- Carries a dot display upright at the nose of a small robot car, between two horizontal decks.
- The decks are 1.6 thick with 40 clear between them. Both may be cut or drilled; nothing may stand proud of their outer faces.
- Datum: middle of the gap, x across the car, y up.
- Display block on the front: 32 x 32, centred; two columns of eight pins at x = ±12, 2.54 pitch, legs of 0.7.
- A four-pin header, 2.54 pitch, goes on the back; its pins poke out about 1 at the front.
- It must stay put when the car is carried, and pupils should fit it without tools.
- Board maker's product, indoors, 20,000 a year.

The decks can do the holding. The board is 1.6 FR4, 32 wide and exactly 40 high, so its shoulders meet both decks. Two feet, 4 wide at x = ±12, go down into the lower deck, and one tab, 7.4 wide, goes up into the upper one. Screwing the upper deck down locks the board in.

Feet and tab are 1.2 long, so they end 0.4 inside the 1.6 decks. The thickness of FR4 is held only to 10 %, so a deck may be 1.44, and feet 1.5 long would then stand 0.06 proud. At 1.2 they leave 0.24 in the thinnest deck for the router's error. Their tips are chamfered 0.5 to find the slots. A router can't cut a sharp inner corner, so a 1 mm round relief beside each root lets the shoulders seat flat.

The header sits at y = 17.4, above the block's edge at 16, where its pin ends clear the block. Sixteen 0.9 holes take the display's legs and four 1.0 holes the header.

The model, in build123d:

```python
"""Matrix board. The display's side is the face at z = 0, the header's side the face at z = 1.6."""

from build123d import *

SIDES = (-1, 1)  # left, right
PCB = 1.6
LONG_POST = 40
PITCH = 2.54
PIN_HOLE = 1
MATRIX_SIZE = 32
MATRIX_TAB = 7.4
TAB_L = 1.2  # length of feet and tab: ends 0.24 inside the thinnest deck, 1.44
MATRIX_FOOT, MATRIX_FOOT_Y = 4, 12
MATRIX_LEGS = [(side * 12, side * (k - 3.5) * PITCH, 0.9) for side in SIDES for k in range(8)]  # x, y and hole diameter for each leg of the display, not in the order of its pin numbers
MATRIX_PINS = (0, 17.4, 0)


def grid(columns, rows=1, pitch=PITCH):
    return [((i - (columns - 1) / 2) * pitch, (j - (rows - 1) / 2) * pitch) for j in range(rows) for i in range(columns)]


def strip_legs(columns, rows=1):
    return [(x, y, PIN_HOLE) for x, y in grid(columns, rows)]


def on_top(part, thickness=PCB):
    x, y, turn = part
    return Pos(x, y, thickness) * Rot(0, 0, turn)


def leg_holes(legs, *parts):
    """The holes (x, y, diameter) that a board needs for the legs of these parts."""
    return [(*tuple((on_top(part) * Pos(x, y)).position)[:2], d) for part in parts for x, y, d in legs]


def board(outline, holes, thickness=PCB):
    with BuildPart() as bare:
        extrude(outline, amount=thickness, dir=(0, 0, 1))
        with BuildSketch():
            for x, y, d in holes:
                with Locations((x, y)):
                    Circle(d / 2)
        extrude(amount=thickness, mode=Mode.SUBTRACT)
    return bare.part


tabs = [(0, 1, MATRIX_TAB), *((side * MATRIX_FOOT_Y, -1, MATRIX_FOOT) for side in SIDES)]
with BuildSketch() as outline:
    RectangleRounded(MATRIX_SIZE, LONG_POST, 0.5)
    for x, end, width in tabs:
        with Locations((x, end * LONG_POST / 2)):
            Rectangle(width, 2 * TAB_L)
            with GridLocations(width + 1, 0, 2, 1):  # the router's relief beside each tab
                Circle(0.5, mode=Mode.SUBTRACT)
    ends = outline.vertices().group_by(Axis.Y)
    chamfer(ends[0] + ends[-1], 0.5)

result = board(outline.sketch, MATRIX_LEGS + leg_holes(strip_legs(4), MATRIX_PINS))
```
